- Turning disc of a motor's holding brake, gripped between two steel plates when power is off.
- Must hold at least 15 N m; the springs press with 816 N.
- Datum: front face. The plate in front has a 59 mm bore, the one behind a 49 mm bore; both reach 100 mm across.
- Hub: 36 involute teeth, module 1.5, 20 degrees, tip circle 57 mm, teeth 2.26 mm thick on the pitch circle. It enters from the front and reaches 4.9 mm in; its last 1.5 mm is chamfered.
- The disc must slide on the hub when the brake opens.
- Three fixed sleeves, 8 mm across, stand round it at radius 44.5.
- A 47 mm bearing goes through it at assembly.
- Dry, hot, inside the motor. 3,000 a year.

Torque grows with radius, so the track lies as far out as the sleeves allow. They begin at radius 40.5, and a 79 mm disc leaves them 1 mm. The track runs in to 62 mm, a mean radius of 35 mm. At friction 0.4 it holds 2 × 0.4 × 816 × 0.035 = 23 N m, and 17 at 0.3. Pressure is only 816 / 1,880 mm² = 0.43 MPa.

The whole disc is friction material, a bakelite-bonded lining pressed with its teeth, so there is no carrier to bond. Both tracks are then faced to 6 mm overall. Inside them the faces sit 0.5 mm back, so only the tracks touch.

The tooth tips lie on a 51.1 mm circle and let the bearing by with 2 mm a side. Their front edges have a 1.5 mm lead-in for the hub. The spaces are 2.56 mm wide in front and narrow slightly with the press draft, which leaves 0.2 to 0.3 mm of play for sliding.

The model, in CadQuery:

```python
"""Friction disc."""

import math
import cadquery as cq

DISC_T = 6
DISC_D, DISC_TRACK_D, DISC_RELIEF = 79, 62, 0.5
MODULE, TEETH, BACKLASH = 1.5, 36, 0.1  # the rear bearing passes the disc's teeth with 2 a side; the disc can stray 1 between the sleeves
TEETH_LEAD = 1.5  # chamfers on the teeth of hub and disc, which draw the disc to the middle


def polar(r, angle):
    return r * math.cos(math.radians(angle)), r * math.sin(math.radians(angle))


def drafted(r, x, y, z, height, angle):
    """A round boss at x, y, z, narrowing over the height."""
    end_r = r - height * math.tan(math.radians(angle))
    return cq.Solid.makeCone(r, end_r, height, cq.Vector(x, y, z), cq.Vector(0, 0, 1))


def toothed(root_d, tip_d, thickness, z, height, angle):
    """A die's core with involute teeth of 20 degrees, that thick on the pitch circle, narrowing over the height."""
    pitch_r = MODULE * TEETH / 2
    base_r = pitch_r * math.cos(math.radians(20))
    involute = lambda r: math.degrees(math.tan(a := math.acos(min(base_r / r, 1))) - a)
    half = lambda r: math.degrees(thickness / 2 / pitch_r) + involute(pitch_r) - involute(r)
    radii, step = (root_d / 2, pitch_r, tip_d / 2), 360 / TEETH
    origin, axis = cq.Vector(0, 0, 0), cq.Vector(0, 0, 1)

    # one tooth on +x: the tip circle, trimmed by the round of each flank; the tip's seam is turned away from it
    tooth = cq.Workplane(obj=drafted(tip_d / 2, 0, 0, z, height, angle).rotate(origin, axis, 180))
    for side in (-1, 1):
        flank = cq.Edge.makeThreePointArc(*[cq.Vector(*polar(r, side * half(r)), 0) for r in radii])
        center = flank.arcCenter()
        tooth = tooth.intersect(cq.Workplane(obj=drafted(flank.radius(), center.x, center.y, z, height, angle)))

    teeth = [tooth.val().rotate(origin, axis, k * step) for k in range(TEETH)]
    root = drafted(root_d / 2, 0, 0, z, height, angle)
    return cq.Workplane(obj=root.fuse(*teeth).clean())


def disc_blank():
    """The pressed disc."""
    track, web, tips = DISC_TRACK_D, DISC_RELIEF, MODULE * (TEETH - 2) + 0.1
    outline = [(0, web + TEETH_LEAD + 0.5), (tips - 1, web + TEETH_LEAD + 0.5), (tips + 2 * TEETH_LEAD, web), (track - 2 * web, web), (track, 0),
               (DISC_D, 0), (DISC_D - 0.3, DISC_T), (track, DISC_T), (track - 2 * web, DISC_T - web), (0, DISC_T - web)]
    core = toothed(tips, MODULE * (TEETH + 2.5), math.pi * MODULE / 2 + 2 * BACKLASH, web, DISC_T - 2 * web, 0.6)
    return (
        cq.Workplane("XZ")
        .polyline([(d / 2, z) for d, z in outline])
        .close()
        .revolve(360, (0, 0, 0), (0, 1, 0))
        .cut(core)
    )


result = disc_blank()
```
